Two halves make the fork that joins a robot's shin to the ankle block below; this one is on the side facing the other leg. Measure from the ankle pitch axis and the leg's middle plane. The shin ends in a barrel of 13.5 radius, 16 thick on this side, and swings 55° both ways. On the axis sits a 20 mm disc, 16.9 to 19 out: on the right leg it is the driven horn, with four M3 threads on a 14 circle and a screw head in its centre; on the left leg it is a plain idler. The ankle block's top is 14.6 below the axis, 30.4 long front to back. At 21.5 below the axis the block widens into a shoulder under the cheek, and this piece must end there. Its end face, 11.38 out, has two studs of 4.1 mm, 1 high, at 17 below and ±11.3, bored for 2.2 mm screws. A blocked ankle puts 1.5 N m through one half alone. One piece must suit both legs, 6,000 a year.

Since the disc may be a horn or an idler, I give the cheek one seat for both: a 20.1 pocket, a 2 mm plate with four 3.2 holes and a centre hole, and a dish outside for the screw heads. On the left leg the four screw holes stay empty.

The cheek's inner face is 16.9 out, 0.9 from the shin. Where it turns inward under the shin, the corner is rounded by 3.6, because the fork bends there.

At the bottom two round bosses reach in to the block's end face, and their counterbores fit over the studs. With the studs 22.6 apart, 1.5 N m makes 1.5 / 0.0226 = 66 N on each. The studs take that in shear, and the screws only clamp. A skirt closes round the block in front and behind.

I mould it in PC-ABS, tougher than ABS, for a joint that carries nearly the whole robot.

CAD program (build123d, mm):

```python
"""Ankle fork inner. X points down from the ankle pitch axis, Y lies front to back, and Z points from the leg's middle plane toward the other leg."""

import math
from bisect import bisect
from functools import cache
from itertools import accumulate
from build123d import *

WALL = 1.8
RIB = 1.2
DRAFT = 1.2  # degrees, on skins
RIB_DRAFT = 0.55  # degrees, on ribs, posts and pockets
GAP = 0.9  # between shells that move on each other
FIT = 0.05  # a side, round what a moulding holds
ANKLE = 35
BARREL = 16  # half the width of a link over its servo
CHEEK = BARREL + GAP  # the inner face of a fork
HORN_TOP = 19
HORN_D = 20
HORN_PCD = 14
HORN_HOLES = [(a * HORN_PCD / 8 ** 0.5, b * HORN_PCD / 8 ** 0.5) for a in (1, -1) for b in (1, -1)]
HORN_SCREW_ROOM, M3_CLEAR, LINK_SEAT, DISH_D = 7, 3.2, HORN_TOP + 2, 20.2  # the plate on a horn, and the dish for its screws' heads
SOCKET_D, SOCKET_LEDGE = 22.8, 0.8  # the ring round it
CLEAR_D = 2.4
WELL_D = 4.7
SPIGOT_D = 4
SPIGOT = 1
WELL_SEAT = 2.6  # from where two bosses meet to the screw's head
FORK_ROWS = [(-14, -14, 14, 24, 7, 7, 6.5), (0, -14, 14, 24.3, 7, 7, 6.5), (7, -15.2, 15.2, 23.6, 7, 7, 6), (14, -17.8, 17.8, 21.8, 6, 6, 5), (21.5, -18.2, 18.2, 21.6, 5, 5, 5)]
FORK_ENDS = (14, 14, 6.5), (2.2, 2.2, 2.2)
FORK_WINDOW = [(-25, -26, 0), (10.4, -26, 0), (14.5, -4, 12), (14.5, 4, 12), (10.4, 26, 0), (-25, 26, 0)]
FORK_SCREWS, FORK_CORNER = [(17, 12.6), (17, -12.6)], 3.6
FORK_INNER_SCREWS = [(17, 11.3), (17, -11.3)]
TENON_HALF, TENON_W, TENON_TOP, TENON_BAR, TENON_FACE = 11.5, 15.2, 20.4, (15.6, 9), 11.38  # the hollow tenon that each half of the fork is screwed to


def tan(degrees):
    return math.tan(math.radians(degrees))


def through(rows):
    """The curve through rows (x, values ...) that never overshoots them."""
    xs = [r[0] for r in rows]
    rates = [[(v - u) / (b[0] - a[0]) for u, v in zip(a[1:], b[1:])] for a, b in zip(rows, rows[1:])]
    slopes = [rates[0], *([2 * p * q / (p + q) if p * q > 0 else 0 for p, q in zip(a, b)] for a, b in zip(rates, rates[1:])), rates[-1]]

    def at(x):
        k = min(max(bisect(xs, x) - 1, 0), len(rows) - 2)
        h = xs[k + 1] - xs[k]
        t = min(max((x - xs[k]) / h, 0), 1)
        return [(1 + 2 * t) * (1 - t) ** 2 * a + t * (1 - t) ** 2 * h * p + t * t * (3 - 2 * t) * b + t * t * (t - 1) * h * q
                for a, b, p, q in zip(rows[k][1:], rows[k + 1][1:], slopes[k], slopes[k + 1])]

    return at


def stations(rows, ends, wall=0.0):
    """Evenly spaced sections (x, y0, y1, height, three corner sizes, lean along x) of a body inset by wall, its ends rounded."""
    at, first, last = through(rows), rows[0][0] + wall, rows[-1][0] - wall
    ball = [(wall * math.sin(k * math.pi / 16), wall * math.cos(k * math.pi / 16)) for k in range(-6, 7)]
    fine = []
    for k in range(241):
        x = first + (last - first) * (1 - math.cos(k * math.pi / 240)) / 2
        near = [(at(x + dx), dy) for dx, dy in ball]
        sizes = [min(way * r[i] - dy for r, dy in near) for i, way in enumerate((-1, 1, 1))]
        corners, lean = [max(r - wall, 0.5) for r in at(x)[3:]], 0
        for way, depth, radii in ((1, x - first, ends[0]), (-1, last - x, ends[1])):
            for i, r in enumerate(max(r - wall, 0.5) for r in radii):
                left = math.sqrt(r * r - max(r - depth - 0.07, 0) ** 2)
                sizes[i] -= r - left
                share = min(corners[i] / r, 1)
                corners[i] += (left / r - 1) * r * share ** 3 if share < 1 else left - r
            lean += way * max(1 - depth / max(*radii, 6), 0)
        across = (1 + ((corners[0] + corners[1]) / (0.92 * (sizes[0] + sizes[1]))) ** 8) ** (-1 / 8)
        rise = (1 + (corners[2] / (0.9 * sizes[2])) ** 8) ** (-1 / 8)
        fine.append((x, -sizes[0], sizes[1], sizes[2], corners[0] * across, corners[1] * across, corners[2] * rise, lean))
    run = [0, *accumulate(math.hypot(b[0] - a[0], max(abs(v - u) for u, v in zip(a[1:4], b[1:4]))) for a, b in zip(fine, fine[1:]))]
    count, along = min(max(round(run[-1] / 2.6), 20), 44), through([(s, *f) for s, f in zip(run, fine)])
    return [along(run[-1] * k / count) for k in range(count + 1)]


def body(rows, ends, wall=0.0, line=None):
    """A drafted half body on z = 0, lofted through rows; with wall, the room inside it, open below. It follows line if one is given."""
    sections, floor, slope = [], -1.0 if wall > 0 else 0.0, tan(DRAFT)
    path = line and Edge.make_spline(line)
    for x, y0, y1, h, r0, r1, rise, lean in stations(rows, ends, wall):
        sides = [[(y + way * (inset + slope * z), z) for inset, z in ((0, floor - 1), (0, h - rise), (0, h - 0.57 * rise), (0.57 * r, h), (r, h))]
                 for y, way, r in ((y0, 1, r0 - slope * h), (y1, -1, r1 - slope * h))]
        centre, ahead = (path @ (x / path.length), path % (x / path.length)) if line else (Vector(x, 0), Vector(1, 0))
        points = [centre + ahead * (lean * slope * z) + Vector(-ahead.Y * y, ahead.X * y, z) for y, z in sides[0] + sides[1][::-1]]
        arch = Edge.make_bspline(points, [0, 0, 0, *range(8), 7, 7, 7], 3)
        sections.append(Wire([arch, Edge.make_line(points[-1], points[0])]))
    return Solid.make_loft(sections).cut(Solid.make_box(800, 800, 5, Plane((-400, -400, floor - 5)))).solid()


def outline(points, grow=0.0, z=0.0):
    """The closed outline through corners (x, y, radius), moved outward by grow."""
    corners = [Vector(p[0], p[1], z) for p in points]
    turn = math.copysign(1, sum(a.X * b.Y - a.Y * b.X for a, b in zip(corners, corners[1:] + corners[:1])))
    edges, ends = [], []
    for k, corner in enumerate(corners):
        a, b = (corner - corners[k - 1]).normalized(), (corners[(k + 1) % len(corners)] - corner).normalized()
        bend = math.atan2(a.cross(b).Z, a.dot(b))
        corner += Vector(a.Y + b.Y, -a.X - b.X) * (turn * grow / (1 + a.dot(b)))
        r = points[k][2] and max(points[k][2] + grow * turn * math.copysign(1, bend), 0.2)
        reach = r * abs(math.tan(bend / 2))
        ends.append((corner - a * reach, corner + (b - a).normalized() * (r / math.cos(bend / 2) - r), corner + b * reach))
    for k, (start, middle, end) in enumerate(ends):
        if (start - ends[k - 1][2]).length > 1e-6:
            edges.append(Edge.make_line(ends[k - 1][2], start))
        if points[k][2]:
            edges.append(Edge.make_three_point_arc(start, middle, end))
    return Wire(edges)


def prism(points, z0, z1, grow=0.0, draft=RIB_DRAFT):
    """An outline, true at z0, drawn to z1; with a positive draft it narrows toward +z."""
    block = Solid.extrude(Face(outline(points, grow, z0)), (0, 0, z1 - z0))
    sides = [f for f in block.faces() if abs(f.normal_at().Z) < 0.5]
    return block.draft(sides, Plane.XY.offset(z0), draft) if draft else block


def rect(x0, y0, x1, y1, r=0.0):
    return [(x0, y0, r), (x1, y0, r), (x1, y1, r), (x0, y1, r)]


def peg(x, y, d, z0, z1, draft=RIB_DRAFT):
    """A round of diameter d at z0, drawn to z1; with a positive draft it narrows toward +z."""
    low, high = sorted([(z0, d / 2), (z1, d / 2 - (z1 - z0) * tan(draft))])
    base = Plane((x, y, low[0]), x_dir=(0.6, 0.8, 0), z_dir=(0, 0, 1))
    return Solid.make_cone(low[1], high[1], high[0] - low[0], base) if draft else Solid.make_cylinder(d / 2, high[0] - low[0], base)


def turned(profile):
    """The solid of a profile (r, z) about z."""
    return Solid.revolve(Face(Wire.make_polygon([(r, 0, z) for r, z in profile])), 360, Axis.Z)


def cut(*tools):
    add(tools, mode=Mode.SUBTRACT, clean=False)


def join(*shapes):
    add(shapes, clean=False)


@cache
def fork_form(wall=0.0):
    return body(FORK_ROWS, FORK_ENDS, wall)


def well_holes(x, y, meet=0.0):
    """The counterbore for the spigot, the clear hole, and the well that the driver goes down."""
    mouth, r = SPIGOT_D / 2 + FIT, WELL_D / 2
    return Pos(x, y, meet) * turned([(0, -1), (mouth + 0.1, -1), (mouth, SPIGOT + 0.1), (CLEAR_D / 2, SPIGOT + 0.1), (CLEAR_D / 2, WELL_SEAT), (r, WELL_SEAT), (r + 70 * tan(RIB_DRAFT), 70), (0, 70)])


def bulkhead(window, thick=1.5):
    """The wall that closes a shell along the window of a fork."""
    return prism(window, -2, 40, thick, -RIB_DRAFT).cut(prism(window, -3, 41, -0.3))


def socket_ring(x, z0, grow=0.0):
    return peg(x, 0, SOCKET_D + 2 * grow, z0, 30, -DRAFT)


def socket(x, idler, grow=0.0, solid=None):
    """The ring in a cheek round a horn, or round an idler, which gets a ledge; between the two x of solid it reaches the cheek's rim."""
    ring = socket_ring(x, CHEEK - 1, grow)
    if solid:
        ring = ring.fuse(prism(rect(solid[0], -20, solid[1], 20), CHEEK - 1, 30, 0, -RIB_DRAFT))
    return ring.cut(peg(x, 0, HORN_D - 2 * SOCKET_LEDGE, CHEEK - 2, 31, DRAFT)) if idler else ring


def socket_pocket(x):
    return peg(x, 0, HORN_D + 2 * FIT, HORN_TOP, CHEEK - 3, 1.5)


def dish(x, top=30):
    return peg(x, 0, DISH_D, LINK_SEAT, top, -DRAFT)


def plate_holes(x):
    """The holes in the plate on a horn: for the horn's own screw, and for the four that hold the link."""
    return [peg(x + u, v, d, HORN_TOP - 1, LINK_SEAT + 1, 0) for u, v, d in [(0, 0, HORN_SCREW_ROOM), *[(*p, M3_CLEAR) for p in HORN_HOLES]]]


def horn_seat(x):
    return [socket_pocket(x), dish(x), *plate_holes(x)]


def fork_windows():
    """The room for the shin, its corners rounded, and the notch for the housing's tenon."""
    with BuildPart() as window:
        join(prism(FORK_WINDOW, -2, CHEEK))
        fillet(window.faces().sort_by(Axis.Z)[-1].edges().filter_by(lambda e: e.center().X > 0), FORK_CORNER)
    x, wide, middle = ANKLE - TENON_TOP - 0.1, TENON_W + 0.1, TENON_BAR[1] + 1.5
    notch = [(x - 4, -middle, 0), (x, -middle, 0), (x, -wide, 0), (ANKLE, -wide, 0), (ANKLE, wide, 0), (x, wide, 0), (x, middle, 0), (x - 4, middle, 0)]
    return [window.part, prism(notch, TENON_HALF + FIT, -1)]


outer = False

screws, r = FORK_SCREWS if outer else FORK_INNER_SCREWS, WELL_D / 2 + RIB
with BuildPart() as room:
    join(fork_form(WALL))
    corners = [prism(rect(x - 5, y - math.copysign(r, y), x + 6, 2 * y), TENON_HALF - 1, 30, 0, -RIB_DRAFT) for x, y in screws]
    cut(bulkhead(FORK_WINDOW), socket(0, False, solid=(-20, 3)), *corners)
with BuildPart() as part:
    join(fork_form())
    cut(room.part)
    cut(*fork_windows())
    join(*[peg(*p, 2 * r - 0.4, TENON_FACE, TENON_HALF + 0.5, 0) for p in screws])
    cut(*horn_seat(0), *[well_holes(*p, TENON_FACE) for p in screws])

result = part.part
```
